The two rear body hinges of a walking robot are undriven. A spring round each hinge's axis must bring it back to straight.

- Rate: 40 N·mm/deg within a tenth, alike to left and right, up to 65° each way.
- A fixed sleeve of 9 mm diameter stands on the axis. Blocks begin 12.5 mm from it, and 24.5 mm of height is free.
- Each hinge half clamps a straight 3 mm end in a slot whose centre line passes 8.6 mm to the side of the axis. The slots run from 12.5 to 28.5 mm out, in opposite directions when the hinge is straight, and lie 18.9 mm apart in height. Both are on the robot's left, and the lower one runs to the rear.
- Show it as fitted, with the hinge's front half turned by 7.5° to the left.
- Two a year; it will be bent both ways at every turn of the body.

A torsion coil fits the ring between sleeve and blocks. With 3 mm wire and 17.1 mm mean diameter it is 14.1 mm inside and 20.1 outside, clear of both. Six turns and the short free ends give E·d⁴/(3888·D·n) = 41 N·mm/deg.

At 65° the moment is 2.7 N·m, and the wire sees about 1160 MPa including its curvature. It works in both directions, so it is stress relieved after coiling; otherwise the stresses left by coiling would add to the load one way.

The pitch is 3.15 mm, which keeps the turns from rubbing and brings the ends 18.9 mm apart. The whole coil is 21.9 mm high, and left-hand, so that its lower end leaves to the rear on the robot's left. Its 26 mm legs leave at a tangent and reach 13.5 mm into the slots. They are in line when free; as shown, the hinge's 7.5° has opened the coil by that much.

CAD program (FreeCAD, mm):

```python
"""Rear spring. z runs up the hinge's axis from the height of the lower leg's centre line; x points to the robot's left, y to the rear."""

import FreeCAD as App
import Part
from FreeCAD import Vector

BEND = {1: 9, 2: 14.5, 3: 21, 4: 7.5, 5: 7.5}
COIL_WIRE, COIL_D, COIL_TURNS, COIL_PITCH, COIL_LEG = 3, 17.1, 6, 3.15, 26
bend = BEND[4]

r, turn, quarters = COIL_D / 2, 360 * COIL_TURNS - bend, 4 * COIL_TURNS
coil = Part.makeHelix(COIL_PITCH * 360 * COIL_TURNS / turn, COIL_PITCH * COIL_TURNS, r, 0, True).Edges[0]
first, last = coil.ParameterRange
params = [first + (last - first) * k / quarters for k in range(quarters + 1)]
path = Part.Wire([coil.Curve.toShape(a, b) for a, b in zip(params, params[1:])])
profile = Part.Wire([Part.Circle(coil.valueAt(first), coil.tangentAt(first), COIL_WIRE / 2).toShape()])
spring = path.makePipeShell([profile], True, True)

# The legs run level from the two end faces of the coil
legs = []
for end, way in ((first, -1), (last, 1)):
    point, tangent = coil.valueAt(end), coil.tangentAt(end)
    face = min(spring.Faces, key=lambda f: f.CenterOfMass.distanceToPoint(point))
    direction = Vector(tangent.x, tangent.y, 0).normalize()
    legs.append(face.extrude(direction * (COIL_LEG * way)))

result = spring.multiFuse(legs)
Part.show(result)
```
